At the robot's rear, two brass charging contacts and the power button need a common support behind the shell. Measure from the plane on which the contacts seat, y inward, and from the deck.
- Contacts: at x = ±12, 19 mm up, on 9 mm necks 3.1 mm long with one flat 3.5 mm from the centre. They carry 15 A at 25.6 V and are clamped by nuts from inside.
- Button: standard 22 mm panel hole at x = 0, 59 mm up.
- Shell: its inner face is round and leans inward. It lies about 5.5 mm outside the plane at the middle of the port, 4.4 mm at the port's ends, and 2.1 mm at x = ±36, 64 mm up. The port round the contacts is 50 x 24 mm.
- Deck: M4 threads at (±26, 33). The battery's strap begins at y = 41.8.

Dock or finger may press inward with 50 N. 500 a year.

Live contacts call for an insulator that does not feed a fire, so the part is moulded in ABS of grade V0. Moulding also makes the shaped holes without further work.

The wall is 3 mm thick, a little less than the contacts' 3.1 mm necks. The nuts therefore tighten on brass and do not squeeze the plastic. D-shaped holes with 0.15 mm of play stop the contacts from turning.

Pressure at the button tries to fold the wall inward. Two side gussets carry it down to a 3.5 mm foot, which ends at 40 mm, just short of the strap. Wall and foot are 72 mm wide, and the wall is 78 mm high, which leaves material above the 22.3 mm button hole.

A collar, 51 x 25 mm outside, stands 2.8 mm out toward the shell and narrows the gap round the port. The sides are drafted 0.5°.

CAD program (CadQuery, mm):

```python
"""Port bracket. Carries the charging contacts and the power button: a wall, a foot and two gussets; +y looks inward."""

import math

import cadquery as cq

PORT_W = 50
PORT_H = 24
PORT_Z = 45
BUTTON_Z = 85
CHASSIS_Z = 18
PLATE_T = 8
DECK_Z = CHASSIS_Z + PLATE_T
PORT_WALL = 3
PORT_FOOT = 3.5
PORT_SCREWS = [(26, 33), (-26, 33)]
CONTACT_X = 12
PORT_BRACKET = (72, 40, 78)
SWITCH_HOLE = 22.3
CONTACT_NECK = (9, PORT_WALL + 0.1)
CONTACT_FLAT = 3.5
CLEAR = {3: 3.4, 4: 4.5, 5: 5.5, 6: 6.6, 8: 9}
SIDES = (1, -1)


def contact_neck(x, z, play=0):
    radius = CONTACT_NECK[0] / 2 + play
    flat = CONTACT_FLAT + play
    half = math.sqrt(radius**2 - flat**2)
    return (
        cq.Workplane("XZ", origin=(0, 0, 0))
        .center(x, z)
        .moveTo(flat, -half)
        .lineTo(flat, half)
        .threePointArc((-radius, 0), (flat, -half))
        .close()
        .extrude(-PORT_WALL)
    )


width, depth, height = PORT_BRACKET
corner = 14
wall = (
    cq.Workplane("ZX")
    .moveTo(-2, -width / 2)
    .lineTo(height - corner, -width / 2)
    .tangentArcPoint((height, corner - width / 2), relative=False)
    .lineTo(height, width / 2 - corner)
    .tangentArcPoint((height - corner, width / 2), relative=False)
    .lineTo(-2, width / 2)
    .close()
    .extrude(depth, taper=0.5)
)

flare = 2 * depth * math.tan(math.radians(0.5))
inside = (
    cq.Workplane("ZX", origin=(0, PORT_WALL, PORT_FOOT + height / 2))
    .rect(height, width - 2 * PORT_WALL)
    .workplane(offset=depth)
    .rect(height + flare, width - 2 * PORT_WALL + flare)
    .loft(ruled=True)
)

side = (
    cq.Workplane("YZ")
    .polyline([(0, 0), (depth, 0), (depth, 2 * PORT_FOOT), (PORT_WALL, height - 20), (PORT_WALL, height), (0, height)])
    .close()
    .extrude(width, both=True)
)

# a collar narrows the gap to the shell's port
port = cq.Workplane("XZ", origin=(0, 0, PORT_Z - DECK_Z))
collar = (
    port.rect(PORT_W + 1, PORT_H + 1)
    .extrude(2.8)
    .edges("|Y")
    .fillet(5.5)
    .cut(
        cq.Workplane("XZ", origin=(0, 0, PORT_Z - DECK_Z))
        .rect(PORT_W - 3, PORT_H - 3)
        .extrude(2.8)
        .edges("|Y")
        .fillet(3.5)
    )
)

button = cq.Workplane("XZ", origin=(0, 0, BUTTON_Z - DECK_Z)).circle(SWITCH_HOLE / 2).extrude(-PORT_WALL)
screws = cq.Workplane("XY").pushPoints(PORT_SCREWS).circle(CLEAR[4] / 2).extrude(PORT_FOOT)

bracket = wall.cut(inside).intersect(side).union(collar).cut(button)
for s in SIDES:
    bracket = bracket.cut(contact_neck(s * CONTACT_X, PORT_Z - DECK_Z, 0.15))
bracket = bracket.cut(screws)

result = bracket
```
